We need the bracket that ties the travel gearbox of a tracked orchard machine to its frame, one on each side, 600 a year. Take the sprocket axle as datum.

The frame rail's outer face carries the bracket. The rail ends 75 mm behind the axle and spans 30 to 70 mm above it. The axle housing has a 150 mm flange, 2 mm outside the bracket after shimming, with four clearance holes for M12 on a 124 mm circle: front, rear, top and bottom. Inboard of the flange its barrel is 68 mm, and the complete gearbox must lower in from above.

A skid plate is welded between the two brackets. Its underside lies 102 mm below the axle, from 90 mm behind to 88 mm ahead, then climbs at 60 degrees.

Each side takes 345 N m of sprocket torque and 3.35 kN of track pull, in mud.

Since the gearbox comes down as one unit, the bracket cannot have a closed hole. I cut an 84 mm slot, open at the top, which leaves 8 mm each side of the 68 mm barrel. That removes the top bolt position, so three M12 threads remain, at front, rear and bottom. The three centre 62 / 3 = 20.7 mm below the axle, so at worst the track pull adds to the torque: 345 + 3350 × 0.0207 = 414 N m. The squares of their distances from that centre sum to 0.01025 m². The front and rear bolts then each take 414 × 0.062 / 0.01025 = 2500 N up or down and 414 × 0.0207 / 0.01025 + 3350 / 3 = 1950 N lengthwise, together 3.2 kN. On the 84 mm² of an M12 that is 38 N/mm², which is light.

The plate is 12 mm S235, laser-cut, then drilled and tapped. That gives a full diameter of thread without nuts behind. Between slot and bolt hole 14 mm of plate remains.

The rear arm runs 195 mm back from the axle, so it laps the rail by 120 mm for welding. The lower edge lies flush with the skid plate's underside, and the front edge rises with it at 60 degrees, so nothing hangs below to catch a stone.

The part in CadQuery (millimetres):

```python
"""Axle hanger."""

import math
import cadquery as cq


def polar(radius, angle, centre=(0, 0)):
    return centre[0] + radius * math.cos(math.radians(angle)), centre[1] + radius * math.sin(math.radians(angle))


HANGER_T = 12
HANGER_BOLTS = [polar(62, a) for a in (0, 180, 270)]

hanger = (
    cq.Workplane("XY")
    .polyline([(-195, 70), (-195, 20), (-100, -102), (98, -102), (184, 48), (160, 70)])
    .close()
    .extrude(HANGER_T)
    .edges("|Z")
    .fillet(8)
)

slot = cq.Workplane("XY").center(0, 50).slot2D(100 + 84, 84, 90).extrude(HANGER_T)
bolts = cq.Workplane("XY").pushPoints(HANGER_BOLTS).circle(12 / 2).extrude(HANGER_T)

result = hanger.cut(slot).cut(bolts)
```
